Keeps the tail of a drone's fuselage in shape under the fin.

Datum: x forward from the firewall, y from the centre line, z up from the floor; mm.
- Rear face at x = 140. The fuselage there is nearly elliptical, 181 wide and from z = 388 to 567 outside, growing slightly forwards.
- Its shells are 1.8 thick, in two halves that meet at top and bottom, and are bonded to this piece.
- Inside each seam runs a strip 25 wide and 0.5 thick that must pass unbroken.
- Cables and a fuel hose pass within 35 of the centre line, between z = 420 and 490.
- The fin's side load is 100 N, acting 150 above the back.
- 40 a year.

A ring is enough here: it has to hold the section and let the lines through. I cut it by laser from 6 mm aircraft plywood, which bonds well and is stiff for its weight, and seal it.

The ring's inner edge lies 22 mm inside the fuselage's outer surface, so about 20 mm of wood remains, and 18 mm at the flats at top and bottom. The opening is 137 mm wide and 135 mm high, well clear of cables and hose.

The fin's load makes 100 N x 0.15 m = 15 N m. If this ring took it all, 7.5 N m on each side, the weakest section, 18 x 6 mm at the top flat, would see about 23 MPa, which plywood bears.

Flats at top and bottom stop 3.8 mm inside the fuselage's surface, so the seam strips pass beneath them. The outline is taken at the rear face, the smaller one, because a laser cuts square edges and the fuselage widens forwards.

CAD program (CadQuery, mm):

```python
"""Fin frame, drawn flat: x here is the brief's y, y is its z from the floor, and z is its x, counted from the plate's middle at x = 143."""

import math
import cadquery as cq

FUSELAGE_WALL = 1.8
BOND = 0.18  # glue line between shells, and round what is bonded into them
STRIP_FLAT = 1.8
NOSE_X = 2826
FUSELAGE = [
    (-20, 76, 396, 548, 2.0, 2.0), (300, 105, 381, 586, 2.1, 2.3), (700, 142, 368, 633, 2.2, 2.8), (1100, 171, 362, 676, 2.3, 3.2),
    (1500, 190, 361, 707, 2.3, 3.2), (1900, 198, 363, 723, 2.3, 3.2), (2200, 195, 367, 712, 2.3, 3.2), (2450, 177, 373, 671, 2.2, 3.0),
    (2620, 146, 387, 619, 2.1, 2.7), (2730, 103, 409, 565, 2.1, 2.4), (2795, 55, 441, 517, 2.0, 2.2), (NOSE_X, 0, 478, 478, 2.0, 2.0),
]
WIDEST = 0.46  # of a section's height
SEAM_DRAFT = 1.5  # degrees, where two half shells meet
PLY = 6
FRAMES = {"Fin frame": 140}
FRAME_RING = 22


def blend(rows, at):
    """The row at `at`, on curves through the rows that never overshoot. Between two rows that lie far apart the curves are straight."""
    steps = [b[0] - a[0] for a, b in zip(rows, rows[1:])]
    k = min(max(sum(r[0] <= at for r in rows) - 1, 0), len(steps) - 1)

    def rate(i, c):
        return (rows[i + 1][c] - rows[i][c]) / steps[i]

    def slope(i, c):
        if i in (0, len(steps)):
            return rate(min(i, len(steps) - 1), c)
        p, q, g, h = rate(i - 1, c), rate(i, c), steps[i - 1], steps[i]
        if max(g / h, h / g) > 8:
            return p if g > h else q
        return 3 * (g + h) / ((2 * h + g) / p + (h + 2 * g) / q) if p * q > 0 else 0

    t, h = (at - rows[k][0]) / steps[k], steps[k]
    return [(1 + 2 * t) * (1 - t) ** 2 * rows[k][c] + t * t * (3 - 2 * t) * rows[k + 1][c] + t * (1 - t) * h * ((1 - t) * slope(k, c) - t * slope(k + 1, c)) for c in range(1, len(rows[0]))]


def spaced(a, b, count):
    return [a + (b - a) * k / count for k in range(count + 1)]


def sunk(surface, s, u, wall):
    """The point (s, u) of a surface, moved in by the wall along its normal."""
    e = 1e-4
    return surface(s, u) - (surface(s, u + e) - surface(s, u - e)).cross(surface(s + e, u) - surface(s - e, u)).normalized() * wall


def station(x, ends):
    """x as an angle that runs from one rounded end to the other."""
    return math.acos(1 - 2 * (x - ends[0]) / (ends[1] - ends[0]))


def hull(rows, ends, wall, count, start):
    """The room inside the wall of a body along x through rounded sections, from `start` on."""
    table = [(station(r[0], ends), *r[1:]) for r in rows]

    def surface(s, u):
        half, low, high, above, below = blend(table, s)
        c, n = math.cos(u), math.sin(u)
        power, mid = above if n > 0 else below, low + WIDEST * (high - low)
        r = (abs(c) ** power + abs(n) ** power) ** (-1 / power)
        height = (high - mid if n > 0 else mid - low) - math.tan(math.radians(SEAM_DRAFT)) * half * abs(c) * n ** 8
        return cq.Vector(ends[0] + (ends[1] - ends[0]) * (1 - math.cos(s)) / 2, half * r * c, mid + height * r * n)

    stations = spaced(station(start, ends), math.pi - 0.02, count)
    angles = spaced(-math.pi / 2, math.pi / 2, 18)
    wires = []
    for s in stations:
        left = [sunk(surface, s, u, wall) for u in angles]
        if s in (stations[0], stations[-1]):
            left = [cq.Vector(left[5].x, p.y, p.z) for p in left]
        left[0].y = left[-1].y = 0.0
        right = [cq.Vector(p.x, -p.y, p.z) for p in left[::-1]]
        wires.append(cq.Wire.assembleEdges([cq.Edge.makeSpline(half, parameters=angles) for half in (left, right)]))
    return cq.Solid.makeLoft(wires)


def fuselage_body(wall):
    return hull(FUSELAGE, (-NOSE_X, NOSE_X), wall, 40, start=-15)


def fuselage_row(x):
    ends = (-NOSE_X, NOSE_X)
    return blend([(station(r[0], ends), *r[1:]) for r in FUSELAGE], station(x, ends))


def inside(room, x, y0, y1):
    """The outline that a room leaves for a plate, taken on the plate's smaller face at x and laid flat."""
    window = cq.Workplane("YZ", origin=(x, 0, 0)).center(0, (y0 + y1) / 2).rect(6000, y1 - y0)
    section = cq.Face.makeFromWires(window.val()).intersect(room)
    place = cq.Location(cq.Plane.named("YZ", (x, 0, 0)))
    return max(section.Faces(), key=lambda f: f.Area()).moved(place.inverse)


x = FRAMES["Fin frame"]
low, high = fuselage_row(x)[1:3]
flat = FUSELAGE_WALL + BOND + STRIP_FLAT  # clears the seam strips
y0, y1 = low + flat - 0.01, high - flat + 0.01

outline = inside(fuselage_body(FUSELAGE_WALL + BOND), x, y0, y1)
opening = inside(fuselage_body(FRAME_RING), x, y0, y1)
ring = outline.cut(opening).Faces()[0]

result = cq.Workplane(obj=ring).extrude(PLY / 2).union(cq.Workplane(obj=ring).extrude(-PLY / 2))
```
